- Inner shaft end of a small gearbox. It runs in the case wall and takes a push-on speed disc.
- Depths are measured along the shaft from the gearbox's middle plane.
- Axle: 2 mm steel, knurled over the last 6 mm, ending at 15 mm. It must turn with this part.
- A free gear's end face is at 7.0 mm and needs something to run against.
- Case wall from 8.1 to 9.5 mm, bored 5.55 mm.
- Speed disc: socket for a 5.4 mm shaft with flats 3.6 mm apart. The disc must stand between 14 and 20.8 mm, over its window in the chassis.
- Radial load 4.5 N at 200 rpm; torque only from the disc.
- Greased bearing, dry room. 60,000 a year.

The load is light, but the part slides on two faces and in a bore, so I mould it in acetal.

A collar 7.5 mm across fills the space between free gear and case. It runs from 7.1 to 8.0 mm and leaves 0.1 mm of play on each side. The 5.4 mm journal has 0.15 mm of play in the wall, and 4.5 N over about 1.2 mm of bearing gives 0.7 MPa.

The shaft ends at 18.5 mm. Its flats start at 10.3 mm, clear of the bearing, and run for 8.2 mm, so a disc can be set where its window is. A 0.3 mm chamfer at the tip helps it on.

The 1.96 mm bore reaches from the collar to 15 mm and takes the whole knurl in a press fit. That is enough, because no driving torque passes here. A 0.25 mm lead-in guides the axle.

CAD program (FreeCAD, mm):

```python
"""Output stub."""

import FreeCAD as App
import Part
from FreeCAD import Vector

BOX_T = 18.6
BOX_WALL = 1.2
BOX_INSIDE = BOX_T / 2 - BOX_WALL
END_PLAY = 0.1
COLLAR_D = 7.5
COLLAR_T = 0.9
STUB_FOOT = BOX_INSIDE - END_PLAY - COLLAR_T
AXLE_L = 30
PRESS_BORE = 1.96
SOCKET_D = 5.3
SOCKET_FLATS = 3.5
GRIP_PRESS = 0.1
SHAFT_D, SHAFT_FLATS = SOCKET_D + GRIP_PRESS, SOCKET_FLATS + GRIP_PRESS
SHAFT_TIP, SHAFT_FLAT_L, TIP_HOLE = 18.5, 8.2, (1.8, 2.5)


def lead_in(diameter, z, size=0.25):
    """The chamfer at the mouth of a bore that runs up from z."""
    return Part.makeCone(diameter / 2 + size, diameter / 2, size, Vector(0, 0, z))


def shaft_end(start):
    """One end of the output shaft: thrust collar from start, journal, and two flats."""
    collar = BOX_INSIDE - END_PLAY
    end = Part.makeCylinder(COLLAR_D / 2, collar - start, Vector(0, 0, start))
    end = end.fuse(Part.makeCylinder(SHAFT_D / 2, SHAFT_TIP - start, Vector(0, 0, start)))
    for side in (1, -1):
        y = side * (SHAFT_FLATS + SHAFT_D) / 2
        corner = Vector(-SHAFT_D / 2, y - SHAFT_D / 2, SHAFT_TIP - SHAFT_FLAT_L)
        end = end.cut(Part.makeBox(SHAFT_D, SHAFT_D, SHAFT_FLAT_L, corner))
    end = end.removeSplitter()
    end = end.makeChamfer(0.3, [e for e in end.Edges if e.CenterOfMass.z > SHAFT_TIP - 0.001])
    return end.cut(Part.makeCylinder(TIP_HOLE[0] / 2, TIP_HOLE[1], Vector(0, 0, SHAFT_TIP - TIP_HOLE[1])))


end, mouth = shaft_end(STUB_FOOT), lead_in(PRESS_BORE, STUB_FOOT)
stub = end.cut(Part.makeCylinder(PRESS_BORE / 2, AXLE_L / 2))
stub = stub.cut(mouth)

result = stub.removeSplitter()
Part.show(result)
```
